Two rockers, one in each half of a busbar adapter, must turn together when only the right one is pushed. This pin is their common pivot. Distances run inward from the adapter's right side face (mm).
- Bores in the housing: 6.5 diameter, open at the side face. Nothing may stand proud of that face.
- Rockers: 3.8 thick, centred at 4.45 and 49.45 in ducts 4.9 wide, in which they can slide sideways.
- Their hubs have a 6.4 round bore narrowed to a slot 4.5 wide, with crush ribs 4.32 apart.
- The far rocker's spring resists with up to 5.5 N at a 15.5 arm. Up to 2.5° may be lost on the way.
- It is pushed in from the right by hand or hand press, and must then stay in without further parts.
- 20,000 a year, indoors, up to 55 °C.

The pin has to carry torque over 45 mm with little twist. A 6.3 mm round runs in the bores, and flats 4.4 mm apart bite into the crush ribs. The torque is 5.5 × 15.5 = 85 N·mm. With a shear modulus near 2200 MPa and a torsion constant of about 100 mm⁴, the twist is about 1°. That is why it is PA6-GF30 V0 and not unfilled polyamide.

At the right end the full round is left as a head, which stops against the near rocker. With the rockers in the middle of their ducts, its end lies 1 mm below the side face. At the far end a slit frees an arm 1.2 mm thick and 11.5 mm long. Its 0.7 mm barb springs out behind the far rocker, at a strain of 1.5 × 1.2 × 0.7 / 11.5² = 1%. The tip is chamfered to find the bores.

The end lies that deep because the pin can drift along its axis. The rockers have (4.9 - 3.8) / 2 = 0.55 mm of room on each side and the barb has 0.2 mm of play, so the pin can drift 0.75 mm outward. An end only 0.2 mm below the side face would then stand 0.55 mm out of it. A depth of 1 mm leaves 1 - 0.75 = 0.25 mm for moulding tolerances over the 51 mm from barb to end. If the pin drifts 0.75 mm inward instead, 0.25 mm of the head is still in the 2 mm side wall. A 6 mm punch presses it home.

The mould parts along the axis, square to the flats, so the slit needs no slide.

The model, in CadQuery:

```python
"""Latch pin. Pivot of both rockers; the adapter's right side face is at x = 22.5, and x falls inward from there.
Its flats turn both rockers as one; its head ends 1 mm under that face, and its barb springs out behind the far rocker."""

import math

import cadquery as cq

HALF = 22.5
WALL, DRAFT, PLAY = 2, 0.5, 0.2
INSIDE = HALF - WALL
DUCT_X = 15.6
SNAP_NOSE = 2.5
LATCH_X, LATCH_THICK = (DUCT_X + INSIDE) / 2, 3.8
PIVOT_D = 6.5
BARB_ARM = 1.2
FLATS = 4.4
PIN_ARM = 11.5
HEAD_DEPTH = 1  # from the side face to the head's end: the pin can drift 0.75 outward
PIN_HEAD, PIN_CATCH = LATCH_X + LATCH_THICK / 2 + PLAY, LATCH_X - 2 * HALF - LATCH_THICK / 2 - PLAY
PIN_ROOT = PIN_CATCH - PIN_ARM

flat, head, catch, tip = FLATS / 2, PIN_HEAD, PIN_CATCH, PIN_ROOT - SNAP_NOSE

pin = (
    cq.Workplane("YZ", origin=(tip, 0, 0))
    .circle((PIVOT_D - PLAY) / 2)
    .extrude(HALF - HEAD_DEPTH - tip)
    .faces("<X")
    .edges()
    .chamfer(1.4)
)

# Flats, and the slit that frees the barb's arm
profile = (
    cq.Workplane("XY")
    .polyline([(tip, -flat), (head, -flat), (head, -FLATS), (HALF, -FLATS), (HALF, FLATS), (head, FLATS), (head, flat),
               (catch + 1, flat), (catch + 1, 0), (catch, 0), (catch, flat + 0.7), (catch - 0.5, flat + 0.7),
               (catch - SNAP_NOSE, flat), (tip, flat)])
    .close()
    .extrude(PIVOT_D, both=True)
)

# The slit is true to size at the pin's middle and widens towards both outsides
slit_length, slit_width = catch + 1 - PIN_ROOT, BARB_ARM
widening = 2 * PIVOT_D * math.tan(math.radians(DRAFT))
slit = (
    cq.Workplane("XY", origin=((PIN_ROOT + catch + 1) / 2, flat - 1.5 * BARB_ARM, 0))
    .rect(slit_length, slit_width)
    .workplane(offset=PIVOT_D)
    .rect(slit_length + widening, slit_width + widening)
    .loft(ruled=True)
)

result = pin.intersect(profile).cut(slit).cut(slit.mirror("XY"))
```
